This vacuum nozzle picks chip components, from 0805 (2.0 × 1.25 mm) up to a third of a gram, and sets them on circuit boards. It plugs into a holder with a 5 mm bore and may enter it by 9 mm. Its tip must end 16 mm below the holder's lower face. Two sprung 2.5 mm balls, centred 3.6 mm above that face, must draw it upward and hold it with about 4 N. A changer strips it off under a plate with a 12 mm wide slot and parks it in a round nest, 14.3 mm across. A camera looking up from below needs a plain background behind the part. The vacuum is 70 kPa, and the head accelerates at 10 m/s². The machines take 1,200 a year.

Tip and shank wear with every pick and every change, so the nozzle is tool steel O1, turned from both ends, hardened and ground.

A 0.8 mm bore holds 0.50 mm² × 0.07 MPa = 0.035 N, ten times the weight of a third of a gram. The tip is 1.6 mm across, which leaves a 0.4 mm wall. It stays within an 0805's length but overhangs its width by 0.18 mm each side. After 3 mm it widens in a cone to 4.5 mm for stiffness.

Only the lowest 6 mm has the fine bore. Drilled right through, it would be 31 diameters deep; above, the way is 1.6 mm.

A 14 mm disc, 2 mm thick, seats against the holder. It is the camera's background, and the changer's slot catches it by 1 mm each side. The shank is 4.97 mm. The balls press on a 45° flank at the top of its groove, which pulls the disc home.

The part in CadQuery (millimetres):

```python
"""Chip nozzle. For parts from 0805 up to a third of a gram."""

import math
import cadquery as cq

NOZZLE_DISC, NOZZLE_SHANK, NOZZLE_GROOVE = (14, 14, 16), (4.97, 25), (3.8, 18.4, 20)  # across, and heights over the tip
NOZZLE_WAY, NOZZLE_NECK = 1.6, (4.5, 6)  # air way; across, and the length of the cone under it
CHIP_TIP = (0.8, 6, 1.6, 3)


def turned(profile):
    """Revolves a half section, given as (diameter, height) corners."""
    return (
        cq.Workplane("XZ")
        .polyline([(d / 2, h) for d, h in profile])
        .close()
        .revolve(360, (0, 0), (0, 1))
    )


def drill_point(d):
    return d / 2 / math.tan(math.radians(59))


def nozzle(tip):
    """Origin at the tip. The disc is the camera's background, and the changer strips the nozzle by it."""
    (disc, under, top), (shank, end), (root, low, high) = NOZZLE_DISC, NOZZLE_SHANK, NOZZLE_GROOVE
    return turned([*tip, (disc, under), (disc, top), (shank, top), (shank, low), (root, low), (root, high),
                   (shank, high + (shank - root) / 2), (shank, end - 0.5), (shank - 1, end), (NOZZLE_WAY, end)])


def pointed_nozzle(bore, step, tip, land):
    neck, cone = NOZZLE_NECK
    return nozzle([(NOZZLE_WAY, step), (bore, step - drill_point(NOZZLE_WAY - bore)), (bore, 0), (tip, 0),
                   (tip, land), (neck, land + cone), (neck, NOZZLE_DISC[1])])


result = pointed_nozzle(*CHIP_TIP)
```
